- The outboard side frame of a crawler's track unit; four a year.
- Datum: the sprocket's axis, y along the track, z up.
- Fixed wheel axles, 60 diameter: y −607, z −462; and y −240, 0 and 240, z −565.
- The tensioning idler's axle, also 60, slides at z −462 from y 547 to 632.
- Two ties, 120 square, join it to the inner frame at y ±230, z −385.
- The sprocket's teeth reach a radius of 243. It must come off outward with this part in place.
- The track's inner surface runs at z −665.
- A spring lug is welded to the outer face at y 14 to 39, z −462, and a stop lug at y −73 to −48. The spring pushes along y with up to 29 kN, 42 outside that face.
- One wheel may carry 45 kN, shared with the inner frame.
- It carries one zinc anode on an M12 screw. Sea water and stones.

To free the sprocket, the plate stays low: its top edge is at z −300, 57 below the teeth. Its foot at −620 clears the track by 45. Between them the outline wraps the axles and ties, with 85 radius round the fixed end axle and, centred at y 657, round the end of the idler's slot.

Laser-cut S355 of 25 does it. A wheel puts about 22.5 kN on a 60 hole, 15 MPa. The spring lug matters more: 29 kN acts 54.5 from the plate's middle, 1.6 kN m. Beside the middle axle hole 260 of height remains, which gives about 60 MPa.

The idler's slot is 61 wide with 85 between its end centres. The fixed axle holes are cut 3 under size and bored in line with the inner frame after welding.

The open edges are chamfered 0.4 for hands and paint. A 6 mm hole opposite the anode's thread helps to hold the plate down for that.

The part in CadQuery (millimetres):

```python
"""Outer cheek. The origin lies on the sprocket's axis; x runs along the track (the brief's y), y up (its z), and z outward from the inner face."""

import math
from itertools import pairwise
import cadquery as cq

SIDES = (1, -1)
TOOLING_HOLE = 6
AXLE_Z = 720
CARCASS = 30
TREAD = 25
IDLER_D = 406.4
IDLER_Y = 607
ROLLER_D, ROLLER_Y = 200, (-240, 0, 240)
IDLER_Z, ROLLER_Z = (CARCASS + TREAD + d / 2 - AXLE_Z for d in (IDLER_D, ROLLER_D))
WHEEL_PIN = 60
OUTER_T = 25
CHEEK_TIE_AT = (230, -385)
SLACKEN, TAKE_UP = 60, 25  # the idler's way in, to lever the track on, and out, for wear


def polar(r, angle):
    return r * math.cos(math.radians(angle)), r * math.sin(math.radians(angle))


def wrap(*circles):
    """The outline of a band laid round circles (x, y, r), listed anticlockwise."""
    turns = [math.degrees(math.atan2(b[1] - a[1], b[0] - a[0]) - math.acos((a[2] - b[2]) / math.dist(a[:2], b[:2]))) for a, b in pairwise(circles + circles[:1])]

    def on(circle, angle):
        dx, dy = polar(circle[2], angle)
        return circle[0] + dx, circle[1] + dy

    band = cq.Workplane("XY").moveTo(*on(circles[0], turns[-1]))
    for k, circle in enumerate(circles):
        sweep = (turns[k] - turns[k - 1]) % 360
        band = band.threePointArc(on(circle, turns[k - 1] + sweep / 2), on(circle, turns[k]))
        band = band.lineTo(*on(circles[(k + 1) % len(circles)], turns[k]))
    return band.close()


FIXED_AXLES = [(-IDLER_Y, IDLER_Z)] + [(y, ROLLER_Z) for y in ROLLER_Y]
CHEEK_ANODE = (-400, -450)


def cheek(t, crown, pin):
    return (
        wrap((-IDLER_Y, IDLER_Z, 85), (ROLLER_Y[0] - 60, ROLLER_Z, 55), (ROLLER_Y[-1] + 60, ROLLER_Z, 55), (IDLER_Y + 50, IDLER_Z, 85), *crown)
        .extrude(t)
        .faces(">Z")
        .workplane(origin=(0, 0, 0))
        .pushPoints([(IDLER_Y + (TAKE_UP - SLACKEN) / 2, IDLER_Z)])
        .slot2D(SLACKEN + TAKE_UP + WHEEL_PIN + 1, WHEEL_PIN + 1)
        .cutThruAll()
        .pushPoints(FIXED_AXLES)
        .hole(pin)
    )


result = (
    cheek(OUTER_T, [(s * (CHEEK_TIE_AT[0] + 30), CHEEK_TIE_AT[1] + 25, 60) for s in SIDES], WHEEL_PIN)
    .faces(">Z")
    .workplane(origin=(0, 0, 0))
    .pushPoints([CHEEK_ANODE])
    .hole(12)
    .pushPoints([(-CHEEK_ANODE[0], CHEEK_ANODE[1])])
    .hole(TOOLING_HOLE)
)
```
